The left side of our delivery robot's head needs a black cover, around the emergency stop and in front of a Wi-Fi antenna.

Use x forward and y left from the robot's axis, z from the floor. The cover fills a cut-out in the 4 mm body shell, 50 mm wide at z 788 and about 63 mm at the shell's top edge near z 865, with R10 lower corners. It is bonded to that shell. Above, it continues as the head's bevel, which leans inward by 27 mm over 34 mm of height until it meets the domed top. There it ends beside the head's cover, whose side is at y 186.

The stop button's head is 26 mm across, centred at x 144, z 840, and is fixed to the frame, not to the shell. The shell may sit 1.5 mm higher or lower than nominal. Slaps of 150 N must go into the frame. 200 a year.

The antenna rules out metal and metallic paint, and the surface is curved below and bevelled above. Sintered PA12 gives both in one piece without a tool; it is then sanded and painted plain black, with a yellow ring around the button's hole. Black alone would miss one thing: the ground behind a red emergency stop should be yellow (ISO 13850). The ring is 50 mm across, which leaves 10 mm of yellow all round the hole and ends 1 mm below the bevel. Its paint is free of metal too. The yellow goes on first, and a 50 mm disc masks it while the black is sprayed.

The lower part fills the cut-out with 0.2 mm of play for adhesive. Its face lies 0.8 mm below the shell's skin, so small differences between the two don't show as a step. It is 4.2 mm thick and follows the body's curve.

The hole for the button is 30 mm across. That leaves 2 mm around the 26 mm head: 1.5 for the shell's height and 0.5 to spare. The cheek therefore never touches the button, can't jam it, and takes no part of a slap.

Where the bevel runs out under the domed top, it would end in a feather edge. I finish it with a 1 mm land, which survives sanding and handling.

The part in CadQuery (millimetres):

```python
"""Left cheek. The stop button stands 9 proud of it, at hand height"""

import math
import cadquery as cq

BODY_WALL = 4  # the three body shells
BOND = 0.1  # glue line
FAR = 400  # reaches through the whole robot
BODY_TOP = 866
SHELL_FLOAT = 1.5  # the side shells stand on their feet, and may be so much higher or lower at the head
BODY_ROWS = [
    (170, 237, 237, 237, 0, 2.0, 2.0),
    (196, 229, 229, 229, 0, 2.0, 2.0),
    (240, 220, 219, 216, 0, 2.15, 2.05),
    (292, 218, 211, 204, 0, 2.6, 2.2),
    (345, 221, 206, 195, 0, 3.2, 2.4),
    (400, 228, 203, 190, 0, 3.9, 2.6),
    (460, 234, 203, 188, 0, 4.6, 2.75),
    (535, 215, 207, 188, 15, 4.2, 2.8),
    (620, 165, 213, 190, 50, 3.2, 2.8),
    (705, 110, 221, 193, 86, 2.4, 2.75),
    (790, 68, 232, 198, 112, 2.1, 2.7),
    (866, 48, 246, 202, 124, 2.0, 2.7),
    (900, 42, 253, 204, 128, 2.0, 2.7),
]
BODY_POINTS = 48  # round one section
HEAD_HALF, BEVEL_IN, BEVEL_UP = 186, 27, 34
CHEEK = [(113, 890), (118, 788), (168, 788), (180, 890)]  # in x, z
CHEEK_R = 10  # its lower corners
EDGE_LAND = 1
STOP_AT = (144, 188, 840)
STOP_HEAD = 26


def sin(degrees):
    return math.sin(math.radians(degrees))


def cos(degrees):
    return math.cos(math.radians(degrees))


def zone(x=(-FAR, FAR), y=(-FAR, FAR), z=(0, 1000)):
    return cq.Workplane("XY", origin=(x[0], y[0], z[0])).box(x[1] - x[0], y[1] - y[0], z[1] - z[0], centered=False)


def body_point(row, turn):
    z, back, front, half, widest, full_back, full_front = row
    length, full = (front - widest, full_front) if cos(turn) > 0 else (back + widest, full_back)
    reach = (abs(cos(turn)) ** full + abs(sin(turn)) ** full) ** (-1 / full)
    return cq.Vector(widest + length * reach * cos(turn), half * reach * sin(turn), z)


def body_row(k, inset):
    """Row k of the body, drawn in by inset square to the skin."""
    row, below, above = BODY_ROWS[k], BODY_ROWS[max(k - 1, 0)], BODY_ROWS[min(k + 1, len(BODY_ROWS) - 1)]
    points = []
    for turn in (360 * n / BODY_POINTS - 180 for n in range(BODY_POINTS)):
        along = body_point(row, turn + 1) - body_point(row, turn - 1)
        normal = along.cross(body_point(above, turn) - body_point(below, turn)).normalized()
        points.append(body_point(row, turn) - cq.Vector(normal.x, normal.y, 0) * (inset / (1 - normal.z**2)))
    return points


def body_section(points):
    edge = cq.Edge.makeSpline(points, periodic=True, parameters=list(range(BODY_POINTS + 1)))
    return cq.Wire.assembleEdges([edge])


def body_form(inset=0):
    sections = [body_section(body_row(k, inset)) for k in range(len(BODY_ROWS))]
    return cq.Workplane(obj=cq.Solid.makeLoft(sections))


def head_form():
    """The bevelled top of the spine."""
    k = [row[0] for row in BODY_ROWS].index(BODY_TOP)
    sections = [
        body_section(body_row(k, more)).moved(cq.Location((0, 0, up)))
        for more, up in ((0.3 - BEVEL_IN / BEVEL_UP, -1), (BEVEL_IN, BEVEL_UP))
    ]
    return cq.Workplane(obj=cq.Solid.makeLoft(sections, True))


# The black side of the head; free of metallic paint, it lets the antenna through.
head = head_form().intersect(
    zone((CHEEK[0][0] + 1, FAR), (HEAD_HALF + 0.3 + EDGE_LAND, FAR), (BODY_TOP + BOND, 1000))
)
land = cq.Workplane("XZ").add(head.faces("<Y").val()).extrude(EDGE_LAND)

# What lies between two depths under the body's skin
layer = (
    cq.Workplane("XZ")
    .polyline(CHEEK)
    .close()
    .offset2D(-2 * BOND)
    .extrude(-FAR)
    .edges("|Y")
    .edges("<Z")
    .fillet(CHEEK_R - 2 * BOND)
    .intersect(zone(z=(0, BODY_TOP + 0.5)))
    .intersect(body_form(0.8))
    .cut(body_form(BODY_WALL + 1))
)

stop_hole = (
    cq.Workplane("XZ")
    .center(STOP_AT[0], STOP_AT[2])
    .circle((STOP_HEAD + 2 * SHELL_FLOAT + 1) / 2)
    .extrude(-FAR)
)

cheek = head.union(land).union(layer).cut(stop_hole)  # painted yellow round it, 50 across

result = cheek
```
